- The fixed half of a water monitor's swivel. Water passes through it at up to 16 bar.
- Datum: the flange's face, z toward the turning half.
- Water pipe 88.9 × 3.2 mm, joined at z = −52.
- Gear case: 186 mm across, 150 mm bore, sits on the flange and is held by four M8 screws on an 84 mm radius at 30, 150, 210 and 330 degrees.
- Bearing 100 × 140 × 20 from z = −8 to 12, with 18 kN radially; a circlip 116 mm across turns just below it.
- Turning spigot: 99.5 mm, tip at z = −36, O-rings at −20.7 and −31.5. The jet pushes its tip 0.17 mm aside.
- Leakage past the first ring must not reach the bearing.
- One of the two also sits in a 4 mm plate with a 140.2 mm hole, and its flange is welded to that plate. An M5 hose nipple with 6 mm of thread takes this one's leakage away.
- 60 a year.

Everything here is round about one axis, and bearing and seals must share it. I turn the neck from stainless 304 hollow bar, which stands wet service and welds to the pipe.

Welding would pull the fits out of true. The bearing's seat, the seal bore, the gear case's pilot and the flange's face therefore keep stock, and are finished in one set-up once the pipe is on, and on the one neck the plate too.

- The seat is 140.04 mm, for retaining compound. A 149.9 mm pilot outside it centres the gear case.
- The seal bore is 100 mm. That leaves 0.25 mm a side round the spigot, more than the 0.17 mm it moves.
- A 126 mm recess clears the circlip.
- Between the two O-rings a hole lets leakage out before it reaches the bearing. It is drawn at 5 mm, its thread's size: it is drilled 4.2 mm, and its outer 10 mm are tapped M5 for the nipple.
- The first O-ring slides over that hole's inner edge on its way in, and a sharp edge can cut it. The edge is therefore rounded by 0.5 mm, once the seal bore is finished.
- The flange is 16 mm thick, two screw diameters of M8 thread.
- The body below is 140 mm across, fits the plate's hole and tapers to the pipe's size.

The model, in CadQuery:

```python
"""Neck."""

import math
import cadquery as cq

LEAD_IN = 0.5  # chamfer on bores, spigots and shaft ends
PIPE_D = 88.9
PIPE_WALL = 3.2
SWIVEL_D = 186
SWIVEL_FLANGE = 16
CASE_BORE = 150
NECK_END = -52
NECK_D = 140
SPIGOT_TIP = -36
SWIVEL_BEARING, SWIVEL_BEARING_Z, TIE_R, TIE_ANGLES = (100, 140, 20), (-8, 44), 84, (30, 150, 210, 330)  # two 6920: this neck holds the lower one; the upper one, at the gear case's far end, takes 22 kN


def contour(rows):
    """Radius and z of each corner of a turned piece, from rows of diameter, z and a chamfer if there is one."""
    corners, points = [cq.Vector(row[0] / 2, row[1]) for row in rows], []
    for k, (row, corner) in enumerate(zip(rows, corners)):
        if len(row) > 2:
            points += [corner + (corners[n % len(rows)] - corner).normalized() * row[2] for n in (k - 1, k + 1)]
        else:
            points.append(corner)
    return [(p.x, p.y) for p in points]


def on_circle(radius, angles):
    return [(radius * math.cos(math.radians(a)), radius * math.sin(math.radians(a))) for a in angles]


PIPE_BORE = PIPE_D - 2 * PIPE_WALL
TIE_SCREWS = on_circle(TIE_R, TIE_ANGLES)
LOWER_TOP = SWIVEL_BEARING_Z[0] + SWIVEL_BEARING[2]
PILOT_D = CASE_BORE - 0.1
RING_SEAT = SWIVEL_BEARING[1] + 0.04
O_RING_Z = (-20.7, -31.5)
WEEP_HOLE = (0, -NECK_D / 2, sum(O_RING_Z) / 2)  # what passes the first ring leaves here, and never reaches the bearings
CLIP_TOP, RING_ROOM = SWIVEL_BEARING_Z[0], 126
NECK = [
    (PIPE_BORE, NECK_END), (PIPE_D, NECK_END), (PIPE_D, -45), (NECK_D, -31), (NECK_D, -SWIVEL_FLANGE), (SWIVEL_D, -SWIVEL_FLANGE, 1), (SWIVEL_D, 0, LEAD_IN), (PILOT_D, 0), (PILOT_D, LOWER_TOP, LEAD_IN),
    (RING_SEAT, LOWER_TOP, LEAD_IN), (RING_SEAT, CLIP_TOP), (RING_ROOM, CLIP_TOP), (RING_ROOM, CLIP_TOP - 5), (100, CLIP_TOP - 5, 1.5), (100, SPIGOT_TIP - 1), (PIPE_BORE, SPIGOT_TIP - 1),
]

tie_holes = cq.Workplane("XY").pushPoints(TIE_SCREWS).circle(8 / 2).extrude(-SWIVEL_FLANGE)
weep_hole = cq.Workplane("XZ", origin=WEEP_HOLE).circle(5 / 2).extrude(-NECK_D / 4)

result = (
    cq.Workplane("XZ")
    .polyline(contour(NECK))
    .close()
    .revolve(360, (0, 0, 0), (0, 1, 0))
    .cut(tie_holes)
    .cut(weep_hole)
    .edges(cq.selectors.BoxSelector((-3, -51, WEEP_HOLE[2] - 3), (3, -49, WEEP_HOLE[2] + 3)))
    .fillet(0.5)  # the hole's edge in the seal bore, which the first O-ring slides over
)
```
